A fitter uses this screw to limit how far a gripper's jaws open. It sits in the front of the moving crosshead and strikes a fixed stop screw.
- Thread in the crosshead: M6, 38 mm deep, behind a recess 10.4 mm wide and 7.7 mm deep.
- The smallest opening needs it turned out by 22.5 mm. It can be turned out by 34.1 mm before it meets the stop, and must still be held then.
- The stop's flat tip is 8.3 mm wide. Thrust is 0.6 kN plus impact, every cycle.
- It carries a soft buffer ring: 6.2 mm outside, 3.6 mm bore, 4.4 mm high, with a foot 7.2 mm wide and 1.4 mm high. The buffer may be squeezed by 0.4 mm, no more.
- It is set from the front through a 3/8-16 UNC threaded hole, and a nylon pellet, 2.58 mm wide and 3.5 mm long, keeps the setting.

Length comes first. At 37 mm under the head, the screw still has 2.9 mm in the crosshead when it is out by the full 34.1 mm, so it cannot drop out.

The head is 10 mm wide with a cup 4 mm deep. The buffer snaps into a groove at the cup's floor and stands 0.4 mm proud; after that the steel rim meets the stop. Rim and tip overlap on about 17 mm², so 0.6 kN presses with 35 MPa. A 3 mm hexagon socket lies under the buffer, and the key reaches it through the buffer's bore.

The pellet's hole is 6 mm from the tip, so it is still inside the thread at the smallest opening. The screw is turned and threaded from quenched and tempered 42CrMo4, which stands the repeated blows, then broached and blackened.

CAD program (CadQuery, mm):

```python
"""Angle screw."""

import math

import cadquery as cq

EDGE = 0.3  # broken edges and lead-ins
LEAD = 0.5  # chamfer on the head's lower edge
ANGLE_L = 37
ANGLE_HEAD_D = 10
ANGLE_HEAD = 8
ANGLE_NECK_D, ANGLE_NECK, ANGLE_TIP, ANGLE_CENTRE = 4.6, 2, 0.7, 1.6
ANGLE_KEY, KEY_PLAY, ANGLE_SOCKET, ANGLE_CHIP_ROOM = 3, 0.05, 2.6, 0.6
PELLET_D = 2.5
PELLET_L = 3.5
PELLET_TOP = 2.75
PELLET_AT = 6
CUP_D, CUP_DEEP, CUP_GROOVE_D, CUP_GROOVE_W = 6.6, 4, 7.4, 1.5


def half_section(points, plane="XZ"):
    """The outline (radius, height) of a turned piece."""
    return cq.Workplane(plane).polyline(points).close()


r, top, floor = ANGLE_HEAD_D / 2, ANGLE_HEAD, ANGLE_HEAD - CUP_DEEP
screw = half_section([
    (0, ANGLE_CENTRE / 2 - ANGLE_L), (ANGLE_CENTRE / 2, -ANGLE_L), (3 - ANGLE_TIP, -ANGLE_L), (3, ANGLE_TIP - ANGLE_L),
    (3, -ANGLE_NECK), (ANGLE_NECK_D / 2, -ANGLE_NECK), (ANGLE_NECK_D / 2, 0), (r - LEAD, 0), (r, LEAD), (r, top),
    (CUP_D / 2 + EDGE / 2, top), (CUP_D / 2, top - EDGE / 2), (CUP_D / 2, floor + CUP_GROOVE_W),
    (CUP_GROOVE_D / 2, floor + CUP_GROOVE_W), (CUP_GROOVE_D / 2, floor), (0, floor),
]).revolve(360, (0, 0), (0, 1))

screw = (
    screw
    .copyWorkplane(cq.Workplane("XY", origin=(0, 0, floor)))
    .circle(ANGLE_KEY / 2)
    .cutBlind(-(ANGLE_SOCKET + ANGLE_CHIP_ROOM))
    .copyWorkplane(cq.Workplane("XY", origin=(0, 0, floor)))
    .polygon(6, (ANGLE_KEY + KEY_PLAY) / math.cos(math.pi / 6))
    .cutBlind(-ANGLE_SOCKET)
    .copyWorkplane(cq.Workplane("YZ", origin=(3, 0, PELLET_AT - ANGLE_L)))
    .circle(PELLET_D / 2)
    .cutBlind(-(3 - PELLET_TOP + PELLET_L))
)

result = screw
```
